Three motor leads, each 3 mm thick, run along the top of a quadcopter's arm and need a cover against knocks and propeller wash. The arm is 16 mm wide and flat. Measured from the craft's centre, a plug ends at 136 mm and needs 6 mm of free travel outward, and the motor's bell begins at 272.5 mm. The leads are laid in from above after the motor is on. A separate lid, 13 mm wide, then closes the duct: its underside lies 8 mm above the arm, and its two legs reach 3 mm down, 10.2 mm across outside, with barbs 10.9 mm across that start 1.05 mm below the underside. The lid must not slide in vibration, yet come off by hand. Air reaches 35 °C, and the arm 65 °C at the motor's seat. The yearly need is 4,000.

The section is the same from end to end, so I extrude it in PVC and saw it to 106 mm. Rigid PVC keeps its shape to about 70 °C, and the arm is cooler under the duct than at the motor's seat. Set down at 150 mm from the centre, it leaves 14 mm for the plug, which needs 6, and ends 16.5 mm before the bell.

The channel is 13 mm wide and 8 high, with 1 mm walls. Inside it is 11 mm wide, so three 3 mm leads lie side by side under the lid's legs.

The top of each wall turns inward by 0.5 mm, to a lip 1 mm thick. The lips leave a 10 mm opening. The lid's barbs snap under them, and its legs, 10.2 mm across, spread them by 0.1 mm a side. That grip stops the lid from sliding. The thin walls spring enough for a fingernail to free it. The flat floor is the face for adhesive tape.

The part in build123d (millimetres):

```python
"""Wire duct. x runs outward along the arm from the duct's inner end, 150 mm from the craft's centre; z is up from the arm's top."""

from build123d import *

DUCT_W = 13
DUCT_H = 9
DUCT_WALL = 1
DUCT_R = 1.2
DUCT_L = 106
DUCT_LIP = 0.5


def outline(corners, plane=Plane.XY):
    """A face through corners (x, y, radius)."""
    with BuildSketch() as sketch:
        Polygon(*[c[:2] for c in corners], align=None)
        for x, y, radius in corners:
            if radius:
                fillet(sketch.vertices().sort_by_distance((x, y, 0))[0], radius)
    return plane * sketch.sketch


def flipped(corners, sx=1, sy=1):
    return [(sx * x, sy * y, r) for x, y, r in corners]


def both_sides(half):
    return half + flipped(half[::-1], sx=-1)


side, top = DUCT_W / 2, DUCT_H - DUCT_WALL
wall, catch = side - DUCT_WALL, top - DUCT_WALL
half = [(side, 0, DUCT_R), (side, top, 0), (wall - DUCT_LIP, top, 0.4), (wall - DUCT_LIP, catch, 0), (wall, catch, 0), (wall, DUCT_WALL, 0.5)]
with BuildPart() as duct:
    extrude(outline(both_sides(half), Plane.YZ), DUCT_L, (1, 0, 0))

result = duct.part
```
